At the foot of each drone leg, an upright tube meets a skid tube at right angles; your fitting joins them. Datum is the crossing of their axes, with z up the leg and y along the skid.

The skid is 13 mm across and runs through in one piece. The strut is 20 mm across with a 0.8 mm wall. It ends at z = 10 and has a 3.4 mm hole through it along y, at z = 23, for an M3 × 30 bolt and nut. Neither tube may work loose.

A 2 g landing sends 171 N up the leg, which leans 13° sideways. The ground is 14 mm below the skid's axis, and the skid sags by about 4 mm in such a landing, so stay within 9.5 mm of that axis underneath. Grass, grit and damp are normal. Make 200 a year.

The landing force should pass by contact and not through glue alone, so the strut stands on a solid floor at z = 10. Its ring of 48 mm² presses there with about 3.5 MPa, which PA12 takes easily. Above the skid's bore, 3.35 mm of nylon remains.

The socket reaches up to z = 36 and holds 26 mm of strut. Its wall is 2.1 mm, and an 8 mm boss with flats 25 mm apart seats the cross bolt and its nut.

The skid runs through a sleeve 52 mm long and 17 mm across, so the tube itself carries the bending. The sleeve reaches only 8.5 mm below the axis. An oval root, about 27 mm long where it leaves the sleeve, blends into the round socket and spreads the load along it.

Both bores have 0.3 mm for adhesive and a chamfered mouth. Sintering forms these crossing shapes without a mould.

The model, in build123d:

```python
"""Tee. The strut (along z) stands on the floor of its socket, bonded and bolted; the skid (along y) is bonded in the sleeve."""

from build123d import *

M3_CLEAR = 3.4
PRINT_PLAY = 0.3  # of a printed piece in or round its mate
STRUT_D = 20
SKID_D = 13
TEE_D, TEE_H, TEE_SLEEVE_D, TEE_SLEEVE = 24.5, 36, 17, 52  # the sleeve stands 5.5 over the floor; the skid sags 2.1 under the full weight
TEE_ROOT, TEE_SEAT, TEE_BOLT, TEE_BOSS, TEE_FLATS = (16, 40), 10, 23, 8, 25  # the oval inside the sleeve from which the socket's root starts; heights from the skid's axis


def facing(origin, normal):
    return Location(Plane(origin, z_dir=normal))


with BuildPart() as tee:
    with BuildSketch(Plane.XY.offset(1)):
        Ellipse(TEE_ROOT[0] / 2, TEE_ROOT[1] / 2)
    with BuildSketch(Plane.XY.offset(TEE_SEAT)):
        Circle(TEE_D / 2)
    loft()
    extrude(tee.faces().sort_by(Axis.Z)[-1], TEE_H - TEE_SEAT)
    Cylinder(TEE_SLEEVE_D / 2, TEE_SLEEVE, rotation=(90, 0, 0))
    with Locations(facing((0, 0, TEE_BOLT), (0, 1, 0))):
        Cylinder(TEE_BOSS / 2, TEE_FLATS)
        Hole(M3_CLEAR / 2)
    with Locations((0, 0, TEE_H)):
        CounterSinkHole((STRUT_D + PRINT_PLAY) / 2, STRUT_D / 2 + 0.8, TEE_H - TEE_SEAT, 90)
    with Locations(*(facing((0, way * TEE_SLEEVE / 2, 0), (0, way, 0)) for way in (1, -1))):
        CounterSinkHole((SKID_D + PRINT_PLAY) / 2, SKID_D / 2 + 0.6, TEE_SLEEVE, 90)

result = tee.part
```
